Each of a toy robot's four wheels is turned by a gear fixed on its steel stub axle, 120,000 gears a year in all. The gear is driven by a 25-tooth idler of module 0.8, 6 mm wide, at 26.8 mm between centres, and must turn at 25/42 of the idler's speed, up to 132 rpm; if the other wheel of that side lifts, it alone takes 0.40 N m. The axle offers a straight knurl of 4.5 mm diameter along nearly the whole 6 mm lane, bosses of 7.8 and 8.6 mm face the gear 0.15 and 0.5 mm away, and the greased case wall stands 18.6 mm from the axis.

Ratio and centre distance leave one answer for the teeth: 42 of module 0.8, with a tip radius of 17.6 mm, 1 mm inside the case wall. At 0.40 N m they carry 24 N, or 24/(6 × 0.8 × 0.39) = 13 MPa, so moulded acetal is ample and runs well in grease.

The grip on the axle is the harder part. The bore is 4.42 mm, 0.08 mm under the knurl, and is pressed on. The torque puts about 180 N on the knurl's surface, spread over some 76 mm², or 2.3 MPa. The hub is 8.2 mm across, which leaves 1.9 mm of wall round the bore to hold the press fit.

Between hub and rim both sides are cored out to a 1.4 mm web, so that the teeth shrink evenly. The gate stands on a lug beside the hub, clear of the faces that run against the bosses.

The model, in CadQuery:

```python
"""Axle gear."""

import math
import cadquery as cq

DRAFT = 1
MAIN_WHEEL = (0.8, 42, 0)
PRESSURE_ANGLE, THINNING = 20, 0.09  # of each tooth, in modules
WEB = 1.4
MAIN_W = 6
AXLE_HUB_D = 8.2
PIN_GATE_AT = 0.7  # from the side of a gear's hub out to its gate
KNURL_D = 4.5


def tan(degrees):
    return math.tan(math.radians(degrees))


def polar(r, degrees):
    return r * math.cos(math.radians(degrees)), r * math.sin(math.radians(degrees))


def turned(corners):
    """A section of radii and heights, revolved about the z axis."""
    return cq.Workplane("XZ").polyline(corners).close().revolve(360, (0, 0), (0, 1))


def pitch_r(gear):
    return gear[0] * gear[1] / 2


def tip_r(gear):
    return pitch_r(gear) + gear[0] * (1 + gear[2])


def root_r(gear):
    return pitch_r(gear) - gear[0] * (1.25 - gear[2])


def teeth(gear, width):
    """A spur gear with a tooth on its x axis; each involute flank is an arc through root, pitch circle and tip."""
    module, count, shift = gear
    base = pitch_r(gear) * math.cos(math.radians(PRESSURE_ANGLE))
    involute = lambda r: math.tan(math.acos(min(base / r, 1))) - math.acos(min(base / r, 1))
    thick = module * (math.pi / 2 + 2 * shift * tan(PRESSURE_ANGLE) - THINNING)
    radii = (root_r(gear), pitch_r(gear) + module * shift, tip_r(gear))
    root, middle, tip = [
        (r, math.degrees(thick / 2 / pitch_r(gear) + involute(pitch_r(gear)) - involute(r))) for r in radii
    ]
    pitch = 360 / count
    profile = cq.Workplane("XY").moveTo(*polar(root[0], root[1] - pitch))
    for k in range(count):
        at = k * pitch
        profile = (
            profile.lineTo(*polar(root[0], at - root[1]))
            .threePointArc(polar(middle[0], at - middle[1]), polar(tip[0], at - tip[1]))
            .lineTo(*polar(tip[0], at + tip[1]))
            .threePointArc(polar(middle[0], at + middle[1]), polar(root[0], at + root[1]))
        )
    return profile.close().extrude(width)


def recess(gear, hub_r, face, depth):
    """It cores a wheel out between hub and rim."""
    rim = root_r(gear) - 2 * gear[0]
    return turned([(hub_r, face), (rim, face), (rim - 0.1, face + depth), (hub_r + 0.1, face + depth)])


def gate_lug(hub_r, face, depth):
    """It takes the gate beside the hub, so that the vestige turns clear of the boss that faces the hub."""
    spread = depth * tan(DRAFT)
    foot = (
        cq.Sketch()
        .rect(PIN_GATE_AT + 2 * (WEB / 2 + spread), WEB + 2 * spread)
        .vertices()
        .fillet(0.5 + spread)
    )
    return (
        cq.Workplane("XY", origin=(hub_r + PIN_GATE_AT / 2, 0, face - depth))
        .placeSketch(foot)
        .extrude(depth, taper=DRAFT)
    )


def bore(d, start, end):
    """With a lead-in at both ends."""
    return turned([(0, start), (d / 2 + 0.3, start), (d / 2, start + 0.3), (d / 2, end - 0.3), (d / 2 + 0.3, end), (0, end)])


wheel = MAIN_WHEEL
hole = KNURL_D - 0.08
hub = AXLE_HUB_D

deep = (MAIN_W - WEB) / 2
result = (
    teeth(wheel, MAIN_W)
    .cut(recess(wheel, hub / 2, 0, deep))
    .cut(recess(wheel, hub / 2, MAIN_W, -deep))
    .cut(bore(hole, 0, MAIN_W))
    .union(gate_lug(hub / 2, MAIN_W, deep))
)
```
